- Purpose: carries a belt pulley in front of a hollow gear in a robot's wrist, so that the belt's pull stays off the gear.
- Datum: the face of the housing that it stands on.
- Housing: a recess 30 mm across and 2 mm deep; behind it a 5 mm floor with a 9 mm hole on the axis, open to a screw from inside.
- The gear's output ring, bore 30 mm, sits on the same face and must be centred with the recess.
- Above that, the gear's input turns round the axle with a 30 mm bore. From 24 to 40 mm a lug on it stands 1.5 mm into that bore.
- Pulley: two 6901 bearings (12 × 24 × 6) from 43 to 55 mm. A lip of 21 mm bore holds their outer rings, from 41 to 43 mm.
- Belt: its middle is at 52.75 mm; its two strands pull up to 600 N together.
- 400 a year.

This is a stub loaded in bending, so it is turned from C45 bar in one piece.

The foot is 29.98 mm across and 5 mm long. Two millimetres sit in the housing's recess and three in the gear's output ring, so one diameter centres both. An M8 screw from inside the housing pulls it down.

Above the foot the stem is 24 mm, which leaves 3 mm to the turning bore and 1.5 mm to the lug in it. Just above the foot the belt gives 600 × 49.75 = 29,900 Nmm, about 22 MPa.

From 40 to 43 mm it steps down to 15 mm. That shoulder supports the bearing's inner ring and stays clear of the pulley's 21 mm lip. The bearings sit on 11.99 mm, a sliding fit; the bending stress there is 600 × 9.75/170 = 34 MPa.

The journal ends 0.2 mm short of the bearings, so that a washer and an M4 end screw clamp the rings and not the axle.

The model, in CadQuery:

```python
"""Pulley axle."""

import math
import cadquery as cq

PITCH = {3: 0.5, 4: 0.7, 5: 0.8, 6: 1, 8: 1.25, 10: 1.5, 12: 1.75, 20: 1.5}
B6901_BORE, B6901_WIDTH = 12, 6
END_WASHER_WIDTH = 1.25
LEAD = 0.5
PLAY = 0.04
TIGHT = 0.01
NIP = 0.2
WAVE_BORE = 30
WAVE_HUB_BACK = 35
WAVE_PILOT = 3
CUP = 12  # this gear is so much longer than a flat one of the same size
SWING_HALF = 26
SWING_ROOM = 36
AXLE_D = 24
AXLE_SUNK = 2
AXLE_SHOULDER = 15
SIDE_SPIGOT = 6
AXLE_END = CUP + WAVE_HUB_BACK + 2 - SIDE_SPIGOT + 2 * B6901_WIDTH


def thread_depth(size, length, grip):
    return math.ceil(2 * (length - grip + 1.5 * PITCH[size])) / 2


def tap(size, length, grip):
    """A blind tapped hole with the core hole and its point, down from a screw seat at the origin."""
    r, core, end = size / 2, (size - PITCH[size]) / 2, -grip - thread_depth(size, length, grip)
    floor = end - math.ceil(2 * PITCH[size])
    return (
        cq.Workplane("XZ")
        .polyline([(0, -grip), (r, -grip), (r, end), (core, end), (core, floor), (0, floor - 0.6 * core)])
        .close()
        .revolve(360, (0, 0, 0), (0, 1, 0))
    )


foot, journal, shoulder = (WAVE_BORE - PLAY / 2) / 2, (B6901_BORE - TIGHT) / 2, AXLE_END - 2 * B6901_WIDTH

axle = (
    cq.Workplane("XY", origin=(0, 0, -AXLE_SUNK))
    .circle(foot)
    .extrude(AXLE_SUNK + WAVE_PILOT)
    .faces("<Z or >Z")
    .edges()
    .chamfer(LEAD)
    .faces(">Z")
    .workplane()
    .circle(AXLE_D / 2)
    .extrude(shoulder - 3 - WAVE_PILOT)
    .faces(">Z")
    .edges()
    .chamfer(1)
    .faces(">Z")
    .workplane()
    .circle(AXLE_SHOULDER / 2)
    .extrude(3)
    .faces(">Z")
    .workplane()
    .circle(journal)
    .extrude(AXLE_END - NIP - shoulder)
    .faces(">Z")
    .edges()
    .chamfer(LEAD)
)

axle_bolt = tap(8, 20, SWING_HALF - AXLE_SUNK - SWING_ROOM / 2 - 1)
end_bolt = tap(4, 10, END_WASHER_WIDTH + NIP)
axle = axle.cut(axle_bolt.rotate((0, 0, 0), (1, 0, 0), 180).translate((0, 0, SWING_ROOM / 2 + 1 - SWING_HALF)))
axle = axle.cut(end_bolt.translate((0, 0, AXLE_END + END_WASHER_WIDTH)))

result = axle
```
